This cover keeps drips off a drone's flight controller and main circuit board while the hatch above is open.

Datum: the top face of the shelf below; x aft, y across from the centreline, mm.
- Shelf: ends at x 140. M4 threads at x −60 and 120, y ±126.
- Flight controller: x −83 to −27, 96 wide, 30 high.
- Board: x −15 to 125, 220 wide. Its leads to the flight controller arch up to z 63. The others rise to z 54, then go down behind the shelf's rear edge.
- Batteries lean over the front: their support passes x −132 at z 0, leans aft by 30° and ends at z 55; above it the packs stand 5 mm further forward. The shelf swings on soft mounts, so it needs at least 10 mm of air there.
- A radio of 70 g sits on top, with two M4 screws at x 130, y ±46, whose ends reach down to z 58.
- Damp air, some vibration.
- 30 a year.

The cover is an open-bottomed box, 236 mm wide and 70 mm high, with 2 mm walls. That leaves 68 mm inside for leads that arch to 63. Under the radio's screws it leaves 58, for leads that rise to 54.

It runs from x −90 to 176. The rear end overhangs the shelf by 36 mm, so the leads leave downward and water can't follow them in.

A square front corner would come within about 7 mm of the packs, as 70 × tan 30° brings the line of their support to x −92 at the cover's top. So I cut the corner back by 30 mm each way, which leaves about 16 mm of air at the nearest point. The controller, only 30 high, still fits beneath the slope.

Four lugs, 4 mm thick, take the shelf's screws outside the walls, where a key reaches them. Two holes in the roof hold the radio. Sintered PA12 gives the thin box, slope and lugs in one piece without a mould.

CAD program (FreeCAD, mm):

```python
"""Avionics cover. Keeps drips off the board and the flight controller. It overhangs the shelf's rear edge, where the leads go out downward."""

import math
import FreeCAD as App
import Part
from FreeCAD import Vector

COVER_FROM, COVER_TO, COVER_W, COVER_H, COVER_WALL, COVER_SLOPE = -90, 176, 236, 70, 2, 30
COVER_SCREWS = [(x, y) for x in (-60, 120) for y in (-126, 126)]
REAR_RADIO_AT = (130, 0)
EARS = {"fuse": 96, "contactor": 72, "post": 72, "precharge": 44, "converter": 72, "tap": 44, "pilot": 112, "radio": 92, "antenna": 92, "radar": 104,
        "pump": 90, "meter": 56, "nozzle": 56, "cell": 62}  # distance between the two screws of each bought unit
EAR_T = 4


def hood(inset, radius):
    """Rounded block of the cover, with every face but the bottom moved in by inset."""
    x0, x1, top = COVER_FROM + inset, COVER_TO - inset, COVER_H - inset
    half = COVER_W / 2 - inset
    slope = COVER_SLOPE - inset * (2 - math.sqrt(2))
    points = [(x0, 0), (x1, 0), (x1, top), (x0 + slope, top), (x0, top - slope), (x0, 0)]
    profile = Part.makePolygon([Vector(x, -half, z) for x, z in points])
    block = Part.Face(profile).extrude(Vector(0, 2 * half, 0))
    return block.makeFillet(radius, [e for e in block.Edges if e.CenterOfMass.z > 1])


cover = hood(0, 4).cut(hood(COVER_WALL, 4 - COVER_WALL))

ears = []
for x, y in COVER_SCREWS:
    depth = 2 * abs(y) - COVER_W + COVER_WALL
    ear = Part.makeBox(18, depth, EAR_T, Vector(x - 9, y - depth / 2, 0))
    # upright edges on the outer side
    corners = [e for e in ear.Edges
               if abs(e.CenterOfMass.z - EAR_T / 2) < 0.01 and abs(e.CenterOfMass.y) > abs(y)]
    ear = ear.makeFillet(1, corners)
    ears.append(ear.cut(Part.makeCylinder(2.25, EAR_T + 2, Vector(x, y, -1))))
cover = cover.multiFuse(ears).removeSplitter()

for side in (-1, 1):
    at = Vector(REAR_RADIO_AT[0], REAR_RADIO_AT[1] + side * EARS["radio"] / 2, COVER_H - COVER_WALL - 1)
    cover = cover.cut(Part.makeCylinder(2.25, COVER_WALL + 2, at))

result = cover
Part.show(result)
```
